The front of a robot's chest needs a smooth, human-shaped cover that goes on from the front when neck and wiring are already in place, and comes off for service; two are needed a year. From the waist's bowing axis, the frame's front face lies 38 mm ahead, with M4 threads on the centre line at heights 150 and 305 mm and flat wings to rest on 123 mm to each side at height 239, while wires stand out to 88 mm ahead. A back shell meets it in the middle plane, 302 mm wide at height 110 and 320 at height 160; the shoulders' rims are 2.3 mm thick, with their outer faces in slanting planes from 166 mm out at height 198 to 112 mm out at height 368; a 92 mm neck ring leans forward 20° through a point 31 mm ahead at height 398; and a 43 mm wide centre strip hides the two screws, gripping their heads by magnets on 7.1 mm pegs. A waist band, set in 1.5 mm from the surface, is glued under the lower edge; its top follows an arch through height 109 mm in the middle and height 62 mm at 146 mm out, just beyond the band's ends.

Two double-curved shells a year cannot pay for a mould, so this is a nylon powder print with a 3 mm wall, filled and painted white outside.

The surface stands about 105 mm ahead at its fullest, which clears the wires. Two posts reach back to the frame on the centre line. Each is bored 8 mm for the screw's head and the strip's peg, except for the last 4 mm, which the M4 screw clamps. Bridges tie the posts to the shell across the open centre slot. Two more posts merely rest on the frame's wings, so a push at the side does not rock the shell on its centre line.

The neck opening is 95 mm wide and runs out to the rear edge. The shell can therefore slide straight on round a finished neck. Its edge stays 0.25 mm short of the middle plane, and the sides are cut parallel to the rims' outer faces, 2.5 mm further in, which leaves 0.2 mm to each rim. A powder print can be 0.3% out, which is 0.5 mm at 163 mm from the middle and more than that gap, so the side edges are sanded to the rims in a trial fit before painting, with room left for the paint. The lower edge is an arch, like a ribcage.

CAD program (CadQuery, mm):

```python
"""Chest shell."""

import math
from itertools import accumulate
import cadquery as cq

NECK_Y = 31
NECK_Z = 398
NECK_TILT = 20
PLATE_Y = 30
PLATE_T = 8
WALL, TORSO_FULL = 3, 2.3
TORSO = [(0, -132, 132, -103, 102), (55, -142, 142, -107, 104), (110, -151, 151, -111, 105), (160, -160, 160, -114, 104), (200, -166, 166, -113, 102), (250, -167, 167, -107, 97),
         (295, -165, 165, -97, 88), (326, -160, 160, -83, 74), (348, -150, 150, -66, 59), (364, -134, 134, -45, 42), (375, -104, 104, -20, 22)]
ARCH_TOP = 109
ARCH_SIDE = (146, 62)
ARMHOLE, RIM_T = ((166, 198), (112, 368)), 2.5
CHEST_SLOT = (22, 323)  # half width and top
CHEST_POSTS, PEG_D, REST_X, REST_Z = (150, 305), 8, 123, 239
COLLAR_D = 95
CLEAR = {4: 4.5}
TURNS = [math.radians(200 + 18 * k) for k in range(20)]


def eased(rows, count):
    """Rows at even steps, on curves that pass through the given ones and never overshoot them."""
    steps = [math.hypot(b[0] - a[0], max(abs(v - u) for u, v in zip(a[1:], b[1:]))) for a, b in zip(rows, rows[1:])]
    rates = [[(v - u) / h for u, v in zip(a, b)] for a, b, h in zip(rows, rows[1:], steps)]
    slopes = [rates[0], *([2 * p * q / (p + q) if p * q > 0 else 0 for p, q in zip(a, b)] for a, b in zip(rates, rates[1:])), rates[-1]]
    starts, out = [0, *accumulate(steps)], []
    for s in (starts[-1] * i / (count - 1) for i in range(count)):
        k = max(i for i in range(len(steps)) if starts[i] <= s)
        t, h = (s - starts[k]) / steps[k], steps[k]
        out.append([(1 + 2 * t) * (1 - t) ** 2 * a + t * (1 - t) ** 2 * h * p + t * t * (3 - 2 * t) * b + t * t * (t - 1) * h * q for a, b, p, q in zip(rows[k], rows[k + 1], slopes[k], slopes[k + 1])])
    return out


def inset(rows, wall):
    """The rows of a surface that lies one wall further in."""
    out = []
    for k, row in enumerate(rows):
        a, b = rows[max(k - 1, 0)], rows[min(k + 1, len(rows) - 1)]
        slopes = [(b[i] - a[i]) / (b[0] - a[0]) * (-1) ** i for i in range(1, 5)]
        mean = sum(slopes) / 4
        rise = wall * mean / math.hypot(1, mean)
        out.append([row[0] + rise, *(row[i] + (s * rise - wall * math.hypot(1, s)) * (-1) ** i for i, s in zip(range(1, 5), slopes))])
    return out


def oval(row, full):
    z, x0, x1, y0, y1 = row
    points = []
    for t in TURNS:
        r = (abs(math.cos(t)) ** full + abs(math.sin(t)) ** full) ** (-1 / full)
        x, y = (x0 + x1 + (x1 - x0) * r * math.cos(t)) / 2, (y0 + y1 + (y1 - y0) * r * math.sin(t)) / 2
        points.append(cq.Vector(x, y, z))
    edge = cq.Edge.makeSpline(points, periodic=True, parameters=[float(i) for i in range(len(points) + 1)])
    return cq.Wire.assembleEdges([edge])


PLATE_OUT = PLATE_Y + PLATE_T


def torso_skin(wall):
    """A smooth solid through the torso's rows, or the room one wall inside it."""
    rows = inset(eased(TORSO, 22), wall)
    return cq.Workplane(obj=cq.Solid.makeLoft([oval(row, TORSO_FULL) for row in rows]))


def torso_depth(z):
    """How far the chest stands from the middle at that height."""
    return min(eased(TORSO, 200), key=lambda r: abs(r[0] - z))[4]


def arch():
    """All that lies below the ribcage's arch, from the middle out through the chest."""
    x, z = ARCH_SIDE
    radius = (x * x + (ARCH_TOP - z) ** 2) / (2 * (ARCH_TOP - z))
    end = ARCH_TOP - radius + math.sqrt(radius ** 2 - 180 ** 2)
    return (
        cq.Workplane("XZ")
        .moveTo(-180, end)
        .threePointArc((0, ARCH_TOP), (180, end))
        .lineTo(180, -20)
        .lineTo(-180, -20)
        .close()
        .extrude(-140)
    )


def centre_slot():
    half, top = CHEST_SLOT
    right = [(70, ARCH_TOP - 40), (70, ARCH_TOP - 13), (half, ARCH_TOP + 2), (half, top)]
    left = [(-x, z) for x, z in reversed(right)]
    return (
        cq.Workplane("XZ")
        .polyline(right + left)
        .close()
        .extrude(-140)
        .edges("|Y").edges(">>Z[-2]").fillet(20)
        .edges("|Y").edges(">Z").fillet(half - 8)
    )


def beyond_armhole(side):
    """All that lies outside the armhole's rim."""
    (x0, z0), (x1, z1) = ARMHOLE
    plane = cq.Plane(origin=(side * x0, 0, z0), xDir=(0, 1, 0), normal=(side * (z1 - z0), 0, x0 - x1))
    return cq.Workplane(plane).workplane(offset=-RIM_T).rect(800, 800).extrude(200)


half = CHEST_SLOT[0]
# the mouths of the two posts by which the shell is screwed to the frame, sunk behind the centre strip
floors = [(torso_depth(z + 8) - 8, z) for z in CHEST_POSTS]
bridges = cq.Workplane("XY").pushPoints([(0, y - 2, z) for y, z in floors]).box(2 * half, 4, 12)
lugs = (
    cq.Workplane("XY")
    .pushPoints([(s * (half + 3), y + 8, z) for y, z in floors for s in (-1, 1)])
    .box(6, 24, 12)
)
# they stand on the frame's wings
rests = (
    cq.Workplane("XZ", origin=(0, PLATE_OUT, 0))
    .pushPoints([(-REST_X, REST_Z), (REST_X, REST_Z)])
    .circle(4)
    .extrude(-60)
)

front = cq.Workplane("XZ", origin=(0, 0.25, 0)).rect(800, 800).extrude(-200)
tilt = math.radians(NECK_TILT)
neck = cq.Plane(origin=(0, NECK_Y, NECK_Z), xDir=(1, 0, 0), normal=(0, math.sin(tilt), math.cos(tilt)))
collar = (
    cq.Workplane(neck)
    .workplane(offset=-75)
    .moveTo(-COLLAR_D / 2, -40)
    .lineTo(COLLAR_D / 2, -40)
    .lineTo(COLLAR_D / 2, 0)
    .threePointArc((0, COLLAR_D / 2), (-COLLAR_D / 2, 0))
    .close()
    .extrude(80)
    .union(cq.Workplane(neck).workplane(offset=-75).circle(COLLAR_D / 2).extrude(80))
)

shell = (
    torso_skin(0)
    .cut(torso_skin(WALL).cut(lugs).cut(rests))
    .intersect(front)
    .cut(arch())
    .cut(centre_slot())
    .cut(beyond_armhole(1))
    .cut(beyond_armhole(-1))
    .cut(collar)
    .union(bridges)
)
for y, z in floors:
    length = y - PLATE_OUT
    mouth = cq.Workplane("XZ", origin=(0, y, z))
    shell = (
        shell.union(mouth.circle(5.9).extrude(length))
        .cut(mouth.circle(CLEAR[4] / 2).extrude(length))
        .cut(mouth.circle(PEG_D / 2).extrude(length - 4))
    )

result = shell
```
